We need the piece that carries a brush holder under the turning centre of a welding positioner. Take the vertical turning axis as x = y = 0 and the underside of the fixed gear case as z = 0, with z downward.

The gear case has two through M8 threads at x = 88, y = ±30, in a floor 15 mm thick, and they open into the greased gear room above it. The holder bears against a vertical face at x = 73, on the side toward the axis. Its two M8 screws sit at y = ±56, z = 58 and enter 12 mm. The holder with its insulating pad covers z = 36 to 80.

Two sprung brushes, 23 mm in front of that face, push the holder down with about 90 N in all. A track of 69 mm radius turns beside the face at z = 23 to 33. Keep within y = ±80 and x = 170. Expect dust; the holder insulates itself. 60 a year.

The load is small: 90 N at 23 mm is about 2 N m. What counts is a flat, square face in the right place, so a length of 80 x 30 mm aluminium flat bar does the job, sawn to 150 mm, drilled and tapped.

The 80 mm height reaches from the gear case to the lower edge of the holder's pad. The front face at x = 73 leaves 4 mm to the turning track. The 30 mm depth puts the case screws at x = 88 in the middle of the bar.

Those screws come from below. I counterbore 32 mm deep, which leaves 48 mm under the heads, so a stock M8x60 enters the case by 12 mm and stays within its 15 mm floor. Threadlocker on these two screws also keeps the grease in. The holder's threads are blind, 15 mm deep for 12 mm of screw. At y = ±56 they pass well outside the counterbores at ±30.

The model, in build123d:

```python
"""Brush post. x and y are the brief's; z points up from the floor, and the gear case's underside, the brief's z = 0, is at z = 278."""

from collections import namedtuple
from math import cos, radians, sin
from build123d import *

def polar(r, angle, centre=(0, 0)):
    return centre[0] + r * cos(radians(angle)), centre[1] + r * sin(radians(angle))


def circle(d, count, first=0, centre=(0, 0)):
    return [polar(d / 2, first + 360 * k / count, centre) for k in range(count)]


PITCH = {3: 0.5, 4: 0.7, 5: 0.8, 6: 1, 8: 1.25, 10: 1.5, 12: 1.75, 16: 2, 20: 1.5, 25: 1.5}  # M20 and M25 are gland threads
TAP_DRILL = {3: 2.5, 4: 3.3, 5: 4.2, 6: 5, 8: 6.8, 10: 8.5, 12: 10.2, 16: 14, 20: 18.5, 25: 23.5}
CLEAR = {3: 3.4, 4: 4.5, 5: 5.5, 6: 6.6, 8: 9, 10: 11, 12: 13.5, 16: 17.5, 20: 22}
COUNTERBORE = {4: 8, 5: 10, 6: 11, 8: 15, 10: 18, 12: 20, 16: 26}
FACING = 2  # what is milled off a seat once its weldment is welded and stress-relieved
Cycloid = namedtuple("Cycloid", "flange thick pilot nose length output face case_screw case_holes out_screw out_holes port")
HOLLOW_500 = Cycloid(560, 40, 470, 470, 85, 440, 93, 12, circle(520, 12, 15), 16, [polar(200, a) for a in (60, 90, 120, 240, 270, 300)], (120, 0))
SOLID_100 = Cycloid(190, 22, 158, 158, 55, 142, 68, 8, circle(175, 16, 11.25), 12, circle(116, 12, 15), (0, 0))
GEAR_CASE = 54
PEDESTAL = (760, 740, 370)
TABLE_SEAT = PEDESTAL[2] + FACING - HOLLOW_500.thick
RETURN_TUBE_Z = (245, 480)
TABLE_BRUSH_X = 175
BRUSH_POST = (30, 150, 80)
BRUSH_POST_SCREWS = [(88, 30), (88, -30)]
CARRIER_FLAT = -102
BRUSH_SCREWS = [(56, 46), (-56, 46)]
HUB_INSULATOR = (154, 3)
CUT = Mode.SUBTRACT
WAYS = {"+X": (1, 0, 0), "-X": (-1, 0, 0), "+Y": (0, 1, 0), "-Y": (0, -1, 0), "+Z": (0, 0, 1), "-Z": (0, 0, -1)}
CENTRE = [(0, 0)]
UNDER_FACE = (Align.CENTER, Align.CENTER, Align.MAX)


def across(axis, level):
    return {"X": Plane.YZ.offset(level), "Y": Plane.XZ.offset(-level), "Z": Plane.XY.offset(level)}[axis]


def spots(side, level, points=CENTRE):
    """Places on the face that looks toward side, each with its z out of the face."""
    plane = across(side[1], level)
    return [Plane(plane.from_local_coords(tuple(p[:2])), plane.x_dir, WAYS[side]).location for p in points]


def block(x, y, z, edge=0, mode=Mode.ADD):
    with BuildPart() as one:
        with Locations((x[0], y[0], z[0])):
            Box(x[1] - x[0], y[1] - y[0], z[1] - z[0], align=Align.MIN)
        if edge:
            fillet(one.edges(), edge)
    add(one.part, mode=mode)


def drill(places, d, depth):
    with Locations(*places):
        Cylinder(d / 2, depth, align=UNDER_FACE, mode=CUT)


def tap(places, m, depth, blind=True):
    drill(places, m, depth)
    if blind:
        drill(places, TAP_DRILL[m], depth + 2 * PITCH[m])


def counterbore(places, m, sunk, depth):
    drill(places, CLEAR[m], depth)
    drill(places, COUNTERBORE[m], sunk)


def table_brushes():
    """The origin from which the brush holder's back face and screws are measured, when its brushes bear on the turning track."""
    return Pos(TABLE_BRUSH_X, 0, RETURN_TUBE_Z[0] - SOLID_100.face - HUB_INSULATOR[1])


(depth, width, high), top, face = BRUSH_POST, TABLE_SEAT - GEAR_CASE, TABLE_BRUSH_X + CARRIER_FLAT
with BuildPart() as post:
    block((face, face + depth), (-width / 2, width / 2), (top - high, top))
    counterbore(spots("-Z", top - high, BRUSH_POST_SCREWS), 8, 32, high)
    tap([table_brushes() * at for at in spots("-X", CARRIER_FLAT, BRUSH_SCREWS)], 8, 15)

result = post.part
```
